Housing for the left pole of a three-pole, 415 V breaker; 200,000 a year. The working parts are laid in from the left, and a cover closes it. Positions are (mm before the rail's face, mm above the rail's centre).

- Pole 17.5 wide; nose 45 high, from 44 to 60 before the rail.
- Rail EN 60715, 35 x 7.5, lips 1 thick; hook over the upper lip, and a sprung catch, sliding 3.2, behind the lower.
- Pins, 2 mm, held firmly at one end: (59.5, 0), (44, −12.5), (44.5, 0.8).
- Rivets, 2 mm, right through: (40.3, 27.7), (50, 15.5), (55.8, 15.5), (7, −7), (6, −23.5), (22, −27), (40.3, −26.5).
- Terminal screws at ±35, driven from the front; wires enter at top and bottom.
- A handle turns 90° on the first pin; the housing stops it at both ends.
- A 2 mm coupler crosses to the next pole, swinging 34° at 9 mm radius about the second pin.
- A trip flag shows in front, 5.2 x 2, behind a 1 mm pane.
- Arcs inside; 6 kV impulse.

Live parts, arcs and pressed pins call for a stiff, flame-retardant insulator: PA6-GF30 V0, injection moulded. A deep tub drawn sideways lets one piece hold every pin. Walls are 1.5 mm with 0.5° draft. Side cores at front, top, bottom and rear form the openings across the draw.

Each pin goes 2.5 mm into a hexagonal hole, 1.96 across its flats and coned at the mouth. The flats crush, so the 4 mm hub doesn't split. Rivets run in 5.8 mm bosses, bored out at the open end for spigots on the cover, which lengthen the path from live parts.

The rail recess is 35.3 high with a 1.2 slot for the lip, and the hook reaches 1.8 behind it. The coupler gets an arc slot 2.6 wide over 36°, a little more than its swing. The flag's pane drops into a recess 0.9 deep and rests on a 0.4 ledge all round.

The model, in build123d:

```python
"""Flag case. x runs from the pole's middle plane (left is -x), y from the rail's face (the front is -y), z up from the rail's centre line."""

from functools import cache
from math import acos, atan2, cos, degrees, hypot, radians, sin, tan
from build123d import *

PITCH = 17.5
WALL = 1.5
SIDE = PITCH / 2
ROOM = SIDE - WALL  # half the width inside
DRAFT = 0.5
MAIN_CORNERS, TERMINAL_CORNERS = (WALL / 2, 0.55), (0.45, 0.4)  # inside radii: wall to wall, wall to floor; the vent and the cages leave no more
RIM = 0.8  # the case laps the cover's edge
TOP = 43
SHOULDER, FRONT, NOSE = -44, -60, 22.5  # DIN 43880: the nose, 45 high, begins 44 before the rail
BACK = 5.5
RAIL = 17.65  # EN 60715 rail 35 x 7.5: half the recess
LIP = 1.2  # slot for the rail's lip
HOOK = 15.7  # hook and catch reach in to here
LOW_RIB = ROOM - 1.5
HIGH_RIB = ROOM - 3
RIVETS = [(-40.3, 27.7), (-50, 15.5), (-55.8, 15.5), (-7, -7), (-6, -23.5), (-22, -27), (-40.3, -26.5)]
RIVET_D = 2
RIVET_SEAT = 0.7
RIVET_BOSS = 5.8
SPIGOT, SPIGOT_L = 3.8, 3.4  # lengthens the creepage path to a rivet
SNAPS, SNAP_W, SNAP_BARB, SNAP_TIP = (28, 37.5), 3.4, 1, 2.8  # hooks that hold the cover down behind the vent
PIN_D, PIN_L, PIN_END = 2, 14, 7.45
HUB, PIN_SEAT = 4, 4.95
WINDOW = (-5.1, 7.7, 0.1, 9.7)  # trip flag: x, z, x, z
PANE_Y, PANE_T, PANE_LEDGE = FRONT - 0.1, 1, 0.4
CLIP_W = 13
CLIP_Z = 39.8
REAR_CLIP = (9.4, 3)
REAR_CLIP_Y, REAR_CAP = -2.3, 0.6
CLIP_CATCH, REAR_CATCH = -39, 38.2  # faces of the case that the clips' barbs snap behind: y; z
AXLE = (-59.5, 0)
OFF_TILT, SWING = 40, 90
DRUM = 5.4
CHEEK = 7
TOGGLE_W = 9.6
NECK = 5
PIVOT = (-44, -12.5)
THROW = 24  # lever, open to closed
TRIP = 10  # latch, turned aside by striker and slipping link
COUPLER_R, COUPLER_ON = 9, 129
COUPLER_D = 2
FLAG_PIVOT = (-44.5, 0.8)
STUD_D, STUD_R = 1.4, 4  # studs that take the legs of a torsion spring
TORSION_WIRE = 0.3
TORSION_R = 2.4
TOGGLE_STUD = 150
CASE_STUD = 4.3  # along the toggle spring's long leg
OPENING_SEAT = (-1.3, -5.3)
OPENING_END = -36.5
MAGNET_Y = -31.5
CORE_TOP = 4
STROKE = 4
PLUNGER_L = 9.5
SCREW_Z = 35
HEAD_STOP = -39.7  # keeps the head beyond a finger's reach
TONGUE_Y, TONGUE_T, TONGUE_W = -14.6, 1.2, 7.4
TONGUE_END = 40.8
NOTCH = (2.9, 28.15, 30.4)  # from the middle, from, to: the terminal wall keys into it
COMB_JAW = 2.1
CAGE_W = 12
CAGE_BACK = TONGUE_T / 2 + COMB_JAW
BIMETAL_T = 1
BIMETAL_Z = 22.4
CARRIER_T = 0.8
CARRIER_W = 12
SHELF = BIMETAL_Z + BIMETAL_T + CARRIER_T / 2
ADJUSTER_Y, ADJUSTER_D, ADJUSTER_L = -7.6, 2, 8
ADJUSTER_Z = SHELF + CARRIER_T / 2 + ADJUSTER_L
PLUG_D = 2.3
PLUG_Z = TOP - 2
ROD_EAR, ROD_TRAVEL = 17.6, 4.5
ANVIL, ANVIL_D = (-22.55, -7.9), 4.2  # post that backs the fixed contact
CHEEK_PEG = (-13.5, -1.5)
CATCH_TRAVEL = 3.2
CATCH_POCKET = (1.2, -40.5, 4.3, -24.5)
CATCH_POST = -33.5
CATCH_SPRING_X = -1.5
CUT = Mode.SUBTRACT


def polar(r, angle, about=(0, 0)):
    return about[0] + r * cos(radians(angle)), about[1] + r * sin(radians(angle))


def turned(point, angle, to=(0, 0)):
    return polar(hypot(point[0], point[1]), degrees(atan2(point[1], point[0])) + angle, to)


def box(y0, z0, y1, z1, r=0):
    return [(y0, z0, r), (y1, z0, r), (y1, z1, r), (y0, z1, r)]


def flipped(points, way):
    return [(p[0], way * p[1], *p[2:]) for p in points]


def pad(points, start, end, draft=0, mode=Mode.ADD, plane=Plane.YZ):
    """Feature: an outline of corners (y, z) or (y, z, radius), extruded from start to end."""
    base = Plane(plane.offset(start).origin, z_dir=plane.z_dir * (end - start))
    with BuildSketch(plane.offset(start)) as sketch:
        Polygon(*[p[:2] for p in points], align=None)
        for u, v, r in (p for p in points if len(p) > 2 and p[2]):
            fillet(sketch.vertices().sort_by_distance((u, v, 0))[0], r)
    prism = extrude(sketch.sketch, abs(end - start), base.z_dir, mode=Mode.PRIVATE).solid()
    add(prism.draft(prism.faces().filter_by(base, reverse=True), base, draft) if draft else prism, mode=mode)


def boss(at, d, start, end, draft=0, mode=Mode.ADD, plane=Plane.YZ):
    """Feature: a round boss or hole."""
    high, base = abs(end - start), (Align.CENTER, Align.CENTER, Align.MIN)
    with Locations(Plane(plane.from_local_coords((*at, start)), z_dir=plane.z_dir * (end - start))):
        if draft:
            Cone(d / 2, d / 2 - high * tan(radians(draft)), high, align=base, mode=mode)
        else:
            Cylinder(d / 2, high, align=base, mode=mode)


def press_seat(at, d, start, end):
    """Feature: a hexagonal hole whose flats crush under a round pin, so that the hub doesn't split."""
    pad([polar((d - 0.04) / 2 / cos(radians(30)), angle, at) for angle in range(0, 360, 60)], start, end, mode=CUT)


OPENING_FROM = turned(OPENING_SEAT, -THROW, PIVOT)
LEG_LEAD = degrees(acos((TORSION_R + TORSION_WIRE / 2 + STUD_D / 2) / STUD_R))
PLUNGER_Z = CORE_TOP + STROKE


def face(inset):
    """Top, front and bottom of a pole."""
    top, shoulder, nose, front = TOP - inset, SHOULDER + inset, NOSE - inset, FRONT + inset
    return [(0, top), (shoulder, top, 2.5 - inset), (shoulder, nose), (front, nose, 1.3 - inset), (front, -CHEEK), (front + 0.5, -15.5), (front + 2, -nose, 1.1 - inset),
            (shoulder, -nose), (shoulder, -top, 1.1 - inset), (-2.5, -top)]


FOOT_OF_CASE = [(BACK, -29), (LIP, -25.5), (LIP, -RAIL), (0, -RAIL), (0, RAIL), (LIP, RAIL), (LIP, HOOK + 0.4), (2.4, HOOK), (BACK, 20.5), (BACK, 41), (0, 41)]
CASE_OUTLINE = [*face(0)[:-1], (BACK, -TOP), *FOOT_OF_CASE]
MAIN_ROOM = [
    (-58.5, 21), (-42.5, 21), (-42.5, 28.3), (-5.5, 28.3),  # nose and bimetal room
    (-5.5, 32), (-2.12, 32), (-2.12, 35.08, 1.6), (-5.5, 35.08),  # ledge that the bimetal's carrier hangs on
    (-5.5, 41.5), (-2.5, 41.5), (-2.5, REAR_CATCH), (-0.7, REAR_CATCH), (-0.7, 30.5), (-1.08, 30), (-1.08, 28.5), (-0.7, 28), (-0.7, 24.8),  # the rear clip's catch; the carrier's back rest
    (-3.9, 22), (-12, 22), (-24.8, 20.6), (-24.8, 16.2), (-23.7, 16.2), (-23.7, 19.5), (-12, 20.8), (-3.4, 20.8),  # hood over the arc chute, down to the horn
    (0.5, 24.2), (0.5, 32.1), (1.6, 32.1), (1.6, 33.4), (0.5, 33.4), (0.5, 42), (3, 42), (3, 35.2), (4.2, 34.4), (4.2, 31.1), (3, 30.3), (3, 25.7), (4, 24.9), (4, 21), (2.8, 19.15),  # baffled vent to the top
    (-1.5, 19.15), (-1.5, -41.5), (-4.4, -41.5), (-4.4, -39.5), (-8.2, -39.5), (-8.2, -28.3), (-42.5, -28.3), (-42.5, -21), (-56.8, -21), (-58, -15.3), (-58.5, -CHEEK)]
TERMINAL_ROOM = [(HEAD_STOP, 30.5), (-37, 30.5), (-36.5, 30.25), (-9.7, 30.25), (-9.7, 39.75), (-36.7, 39.75), (-36.7, 41.9), (CLIP_CATCH, 41.9), (CLIP_CATCH, 41.2), (-42.5, 41.2), (-42.5, 39.7), (HEAD_STOP, 39.7)]
LATCH_BAY = box(0, -45, 7, -RAIL + 0.5)
RIBS = [(box(-3.55, 2, -2, 17.6), LOW_RIB),  # behind the arc chute
        (box(-24.65, 2, -23.65, 16), LOW_RIB),  # before it
        (box(-23.3, 17.6, -4.8, 18.6), LOW_RIB),  # over it
        (box(0.6, 39.5, 2.9, 40.8), LOW_RIB),  # narrows the vent's mouth away from the next pole's
        (box(-38.1, -2.3, -36.4, 12.9, 0.7), LOW_RIB),  # inside the yoke
        (box(-41.1, -2, -39.5, ROD_EAR - ROD_TRAVEL), LOW_RIB),  # before the yoke; guides and stops the rod
        (box(-42.3, 3, -41.1, 16), HIGH_RIB),  # before the rod
        (box(-2.8, 26.5, -1.2, 30.5), CARRIER_W / 2 + 0.05),  # beside the bimetal's carrier
        *[(box(-35, z - 0.5, -9.75, z + 0.5), CAGE_W / 2 + 0.15) for z in (-38, -32, 32, 38)]]  # cage rails


def inner_face(side):
    """Features that floor (1) and cover (-1) share."""
    for outline, reach in RIBS:
        pad(outline, side * ROOM, side * reach)
    for at in AXLE, PIVOT, FLAG_PIVOT:
        boss(at, HUB, side * ROOM, side * PIN_SEAT)
        if side > 0:
            press_seat(at, PIN_D, PIN_SEAT, PIN_END)
        else:  # with room for the longest pin
            boss(at, PIN_D + 0.05, -PIN_SEAT, PIN_END - PIN_L - 0.6, mode=CUT)
        boss(at, PIN_D + 0.8, side * PIN_SEAT, side * (PIN_SEAT + 0.6), 40, CUT)
    boss(CHEEK_PEG, 2.4, side * ROOM, side * (HIGH_RIB + 0.2))
    for at in RIVETS:
        boss(at, RIVET_D + 0.15, -SIDE, SIDE, mode=CUT)
        boss(at, 4.8, side * SIDE, side * (SIDE - RIVET_SEAT), mode=CUT)


def coupler_slot(about, first, last, width, start, end, mode=CUT):
    """Feature: an arc of the coupler's path, in degrees from where it stands when on"""
    with BuildSketch(Plane.YZ.offset(start)) as sketch:
        with BuildLine():
            arc = CenterArc(about, COUPLER_R, COUPLER_ON + first, last - first)
        SlotArc(arc, width)
    extrude(sketch.sketch, end - start, (1, 0, 0), mode=mode)


@cache
def case_body():
    with BuildPart() as body:
        boss(AXLE, 2 * CHEEK, -TOGGLE_W / 2 - 0.2, SIDE, DRAFT)
        chamfer(body.edges().sort_by(Axis.X)[-1], 0.5)
        pad(CASE_OUTLINE, -ROOM, SIDE, DRAFT)
    return body.part


def room(outline, corner, floor):
    """A hollow of the case, rounded where its walls meet each other and the floor."""
    with BuildPart() as hollow:
        pad(outline, -ROOM, ROOM, DRAFT)
        fillet([edge for edge in hollow.edges().filter_by_position(Axis.X, -1, 1) if not edge.is_interior], corner)
        fillet(hollow.faces().sort_by(Axis.X)[-1].edges(), floor)
    return hollow.part


@cache
def case_rooms():
    with BuildPart() as rooms:
        add([room(MAIN_ROOM, *MAIN_CORNERS), *[room(flipped(TERMINAL_ROOM, way), *TERMINAL_CORNERS) for way in (1, -1)]])
        pad(LATCH_BAY, -ROOM, ROOM, DRAFT)
    return rooms.part


@cache
def top_openings(way, clips):
    """Mouths of one twin terminal: a comb pin 4 or 5 x 1.5 x 12 behind the tongue, a 25 mm2 wire before it."""
    plane = Plane.XY.offset(way * TOP)
    with BuildPart() as mouths:
        for half, deep in ([(2.9, TONGUE_Y + 0.5), (4.3, -12.7), (4.3, -5.9, 0.5)], TOP - PLUG_Z), ([(4.3, -24.5, 3.5), (4.3, -17.4, 1.5), (2, TONGUE_Y - 0.4)], 1.2):
            pad(half + [(-p[0], *p[1:]) for p in half[::-1]], way, -way * deep, 2, plane=plane)
        # Their throats keep a finger out
        pad(box(-2.75, TONGUE_Y + 0.65, 2.75, TONGUE_Y + CAGE_BACK), 0, -way * 3.5, plane=plane)
        boss((0, TONGUE_Y - 4.05), 7, 0, -way * 3.5, plane=plane)
        pad(box(-2.2, -30.5, 2.2, -23, 1), way, -way * 1, plane=plane)
        pad(box(-ROOM, -35.4, SIDE, -34.4), way, -way * 0.5, plane=plane)
        if way > 0:  # the calibration screw's shaft, plugged after setting
            boss((0, ADJUSTER_Y), PLUG_D, PLUG_Z + 0.1, ADJUSTER_Z + 0.3, DRAFT, plane=Plane.XY)
            boss((0, ADJUSTER_Y), ADJUSTER_D - 0.3, TOP, 28, plane=Plane.XY)
        if clips and way > 0:
            x, y = REAR_CLIP[0] / 2 + 0.05, REAR_CLIP[1] / 2 + 0.05
            pad(box(-x, REAR_CLIP_Y - y, x, REAR_CLIP_Y + y), 1, -REAR_CAP, plane=plane)
            pad(box(-2.6, REAR_CLIP_Y - y, 2.6, REAR_CLIP_Y - 0.3), 1, -2.5, plane=plane)
    return mouths.part


@cache
def front_openings(clips):
    with BuildPart() as holes:
        for way in 1, -1:
            boss((0, way * SCREW_Z), 8.3, -SHOULDER + 1, -HEAD_STOP - 0.5, 7, plane=Plane.XZ)
            if clips:
                seat = [(-45, CLIP_Z), (-43.3, CLIP_Z), (-43.3, 42.1), (-41.2, 42.1), (-41.2, 44), (-45, 44)]
                pad(flipped(seat, way), -CLIP_W / 2 - 0.1, CLIP_W / 2 + 0.1)
                pad(flipped(box(-44, CLIP_Z, -42, 41.1), way), -2.6, 2.6)
        if not clips:
            pad(box(*WINDOW), -FRONT, -FRONT - 2, plane=Plane.XZ)
            pad(pane(0.05), -FRONT + 1, -PANE_Y - PANE_T, plane=Plane.XZ)
    return holes.part


@cache
def rear_openings():
    with BuildPart() as seats:  # for the cover's hooks
        for z in SNAPS:
            pad([(-ROOM, 4.45), (SNAP_BARB - 0.05, 4.45), (SNAP_BARB - 0.05, 3.95), (SNAP_TIP + 0.2, 3.95), (SNAP_TIP + 0.2, BACK + 1), (-ROOM, BACK + 1)],
                z - SNAP_W / 2 - 0.1, z + SNAP_W / 2 + 0.1, plane=Plane.XY)
    return seats.part


@cache
def plain_case():
    with BuildPart() as case:
        add(case_body())
        add(case_rooms(), mode=CUT)
        pad(face(0) + face(RIM)[::-1], -ROOM, -SIDE)
        # Handle window: its edges stop the toggle
        cheek = TOGGLE_W / 2 + 0.2
        boss(AXLE, 2 * DRUM + 0.6, -ROOM, cheek, DRAFT, CUT)
        boss(AXLE, 9.6, cheek, ROOM, mode=CUT)
        edge = [(0, NECK / 2 + 0.02), (-16, NECK / 2 + 0.02)]
        pad([turned(p, OFF_TILT - SWING, AXLE) for p in edge] + [turned(p, OFF_TILT, AXLE) for p in flipped(edge, -1)[::-1]], -ROOM, cheek, mode=CUT)
        pad(box(-68, -CHEEK - 0.05, AXLE[0] + 0.05, CHEEK + 0.05), -ROOM, -cheek, mode=CUT)
        pad(box(-68, -CHEEK - 0.05, -53, CHEEK + 0.05), -SIDE, -ROOM, mode=CUT)
        boss(polar(6, 180, AXLE), 1, cheek, SIDE, mode=CUT)  # for a sealing wire
        for way in 1, -1:  # each tongue is held in a slot and, at its end, in a groove
            pad(flipped(box(TONGUE_Y - 0.76, 27, TONGUE_Y + 0.76, 31), way), -ROOM, NOTCH[0] + 0.1, DRAFT, CUT)
            pad(flipped(box(TONGUE_Y - 0.76, 39, TONGUE_Y + 0.76, TONGUE_END + 0.15), way), -ROOM, TONGUE_W / 2 + 0.15, DRAFT, CUT)
        y, z = RIVETS[1]
        pad(box(FRONT + 1, z - 2.5, y, z + 2.5), ROOM, -ROOM, DRAFT)  # ties the two nose bosses to the front
        for at in RIVETS:
            boss(at, RIVET_BOSS, ROOM, -ROOM, DRAFT)
            boss(at, SPIGOT + 0.1, -ROOM, -ROOM + SPIGOT_L + 0.1, mode=CUT)
            boss(at, RIVET_D + 0.45, -ROOM, SIDE, DRAFT, CUT)
        for lump in box(-42.7, 31.5, -41, 38.5), box(-42.7, -38.5, -41, -31.5), box(-8.4, 30, -6.8, 39.5):  # cored out beside the screws' shafts
            pad(lump, SIDE, 5.2, DRAFT, CUT)
            pad(lump, -ROOM, -5.2, DRAFT, CUT)
        # Stops and spring seats
        boss(turned((TORSION_R + TORSION_WIRE / 2 + STUD_D / 2, CASE_STUD), TOGGLE_STUD + 180 - LEG_LEAD, AXLE), STUD_D + 0.1, ROOM, cheek + 0.5, 10)  # its taper lifts the toggle spring's leg off its parking stud
        pad([turned(p, -THROW / 2, OPENING_FROM) for p in box(-4, -1.7, -1.5, 1)], ROOM, HIGH_RIB)
        boss(ANVIL, ANVIL_D, ROOM, -ROOM + 0.1, DRAFT)
        y, z = OPENING_END, OPENING_FROM[1]
        pad([(y - 2, z + 1.8), (y, z + 1.8), (y, z - 1.8), (y - 2, z - 1.8), (y - 2, z - 2.9), (y + 1.3, z - 2.9), (y + 1.3, z + 2.9), (y - 2, z + 2.9)], ROOM, HIGH_RIB)
        pad(box(MAGNET_Y - 2.5, PLUNGER_Z + PLUNGER_L - 0.03, MAGNET_Y + 2.5, PLUNGER_Z + PLUNGER_L + 1.5), ROOM, 0, DRAFT)
        pad(box(-2.5, 2, -1, 17.6), ROOM, LOW_RIB)
        # The rail latch's post: its bevelled tip slips under the spring and loads it
        y0, z0, y1, z1 = CATCH_POCKET
        pad(box(y0 + 0.1, z0, y1 - 0.1, z1 - CATCH_TRAVEL), ROOM, CATCH_SPRING_X + 1.6, DRAFT)
        pad(box(y0 + 0.1, z0, y1 - 0.1, CATCH_POST), ROOM, -6, DRAFT)
        pad([(-2.7, CATCH_POST), (-6.2, CATCH_POST), (-6.2, CATCH_POST - 3.5)], -y0, -y1, mode=CUT, plane=Plane.XZ)
        inner_face(1)
        add(rear_openings(), mode=CUT)
    return case.part


def pane(play=0):
    x0, z0, x1, z1 = WINDOW
    lap = PANE_LEDGE + play
    return box(x0 - lap, z0 - lap, x1 + lap, z1 + lap)


clips = False
coupled = True

with BuildPart() as case:
    add(plain_case())
    add([front_openings(clips), top_openings(1, clips), top_openings(-1, clips)], mode=CUT)
    if coupled:
        coupler_slot(PIVOT, -THROW - TRIP, 2, COUPLER_D + 0.6, ROOM, SIDE)

result = case.part
```
